One of two legs on which a folding games table tips upright for storage. Datum: the pivot axis, x towards the end that tips down, y up.
- Floor at y = -613. In play the leg's head carries the table's bed, whose underside is at y = 33, with up to 570 N.
- The pivot is a plastic bush, 10.8 mm across. A hand knob's M8 stud at (-46, 0) pulls the leg to the table's wall.
- Two cross boards, 90 x 15 mm, butt against the inner face: centred at (-86, -270), 75 degrees from level, and at (75, -551), level.
- The cabinet turns 85 to 90 degrees. The lower edge of its end wall, at (263, -32) in play, must then rest on the leg.
- An 8 mm pin, at (88, -11) in play, turns with the cabinet and must lock it there.
- Stored, the cabinet lies between x = -45 and 200, on these two legs alone. The other legs' heels rest at (-113, -140).
- Dry rooms; 40,000 a year.

The leg must be a post in play and a stand in storage, so it is an L, routed from 15 mm MDF and painted. Its foot runs from x = -215 to 245, beyond the stored cabinet both ways, and touches the floor only on pads of 72 and 50 mm.

The rear edge passes 28 mm from the pivot and leans 12 degrees, which stops the end wall at 89 degrees. The front edge leans 15 degrees and passes through the point where the other heels rest. The head is flat under the bed, but its rear corner has a 35 mm radius; left square, it would stand 49 mm from the pivot and jam under the turning bed.

The bush has an 11 mm hole. A 10.5 mm hole with three pilots takes a screw-on M8 tee nut. Each cross board gets two 4.5 mm screw holes, 64 mm apart. Turned by 89 degrees, the pin lands at (-9.5, -88), where a 9 mm hole gives it 1 mm of play. The inner corner has a 90 mm radius.

The part in CadQuery (millimetres):

```python
"""L leg."""

from math import acos, atan2, cos, degrees, hypot, radians, sin, tan
import cadquery as cq

LENGTH = 1066
HEIGHT = 784
BOARD = 12
TIER_H = 126
TIER_Z = HEIGHT - TIER_H
IN_L = LENGTH - 2 * BOARD
FIELD_UP, FIELD_T = 44, 6
BRACE_T = 15
SCREW_HOLE = 4.5
FINE_PILOT = 2.5
BASE_L = IN_L - 2
BASE_H = 100
BASE_Z = TIER_Z + FIELD_UP - FIELD_T - BRACE_T - BASE_H
BED_L = BASE_L - 2 * BOARD
BED_UP = 65
LEG_T = 15
LEG_BACK = 28
PIVOT_X = 245
PIVOT_UP = 32
KNOB_OFF = 46
PIVOT_Z = BASE_Z + PIVOT_UP
LEG_TOP = BED_UP - PIVOT_UP  # the leg's head bears under the bed
L_FRONT_LEAN, L_BACK_LEAN, L_TOE, L_END, L_KNEE, L_END_H, L_FOOT_SLOPE = 15, 12, -215, 245, 90, 76, 11.5
L_PADS, L_RELIEF, L_RELIEF_RUN, L_INNER_R, L_END_R = (72, 50), 22, 56, 90, 45
PAD_BUSH = 11
PANEL_SCREWS = 64
L_PANELS = [(-86, -270, 90 - L_FRONT_LEAN), (75, -551, 0)]
TEE_DRILL = 10.5
TEE_SCREWS = [(21 / 2 * cos(radians(a)), 21 / 2 * sin(radians(a))) for a in (0, 120, 240)]
PIN_HOLE = 8.5
LOCK_PIN = (88, -11)  # from the L-leg's pivot
END_X = BED_L / 2 - PIVOT_X
FOLD = L_BACK_LEAN + degrees(acos(LEG_BACK / hypot(END_X, PIVOT_UP)) - atan2(PIVOT_UP, END_X))
LOCK_ANGLE = atan2(LOCK_PIN[1], LOCK_PIN[0]) - radians(FOLD)
LOCK_HOLE = (hypot(*LOCK_PIN) * cos(LOCK_ANGLE), hypot(*LOCK_PIN) * sin(LOCK_ANGLE))


def edge_at(offset, lean, y):
    """The point at height y on an edge that passes the pivot at this offset."""
    return offset / cos(radians(lean)) + y * tan(radians(lean)), y


floor, slope, lean = -PIVOT_Z, tan(radians(L_FOOT_SLOPE)), tan(radians(L_BACK_LEAN))
end = (L_END, floor + L_END_H)
inner = edge_at(LEG_BACK, L_BACK_LEAN, (end[1] + slope * (L_END - edge_at(LEG_BACK, L_BACK_LEAN, 0)[0])) / (1 + slope * lean))
head = edge_at(LEG_BACK, L_BACK_LEAN, LEG_TOP)
crown = (L_TOE + L_PADS[0] + L_RELIEF_RUN / 2, floor + L_RELIEF + 2)
outline = cq.Sketch().polygon([
    (L_TOE, floor), (L_TOE + L_PADS[0], floor), crown, (L_END - L_PADS[1], floor), (L_END, floor), end, inner, head,
    (L_TOE + (LEG_TOP - floor - L_KNEE) * tan(radians(L_FRONT_LEAN)), LEG_TOP), (L_TOE, floor + L_KNEE), (L_TOE, floor),
])
for corner, radius in ((crown, L_RELIEF_RUN), (end, L_END_R), (inner, L_INNER_R), (head, LEG_TOP + 2)):
    outline = outline.vertices(cq.selectors.NearestToPointSelector((*corner, 0))).fillet(radius).reset()

tee_screws = [(x - KNOB_OFF, y) for x, y in TEE_SCREWS]
panel_screws = [
    (x + s * PANEL_SCREWS / 2 * cos(radians(angle)), y + s * PANEL_SCREWS / 2 * sin(radians(angle)))
    for x, y, angle in L_PANELS
    for s in (-1, 1)
]

result = (
    cq.Workplane("XY")
    .placeSketch(outline)
    .extrude(LEG_T)
    .pushPoints([(0, 0)]).circle(PAD_BUSH / 2).cutThruAll()
    .pushPoints([(-KNOB_OFF, 0)]).circle(TEE_DRILL / 2).cutThruAll()
    .pushPoints(tee_screws).circle(FINE_PILOT / 2).cutThruAll()
    .pushPoints(panel_screws).circle(SCREW_HOLE / 2).cutThruAll()
    .pushPoints([LOCK_HOLE]).circle((PIN_HOLE + 0.5) / 2).cutThruAll()
)
```
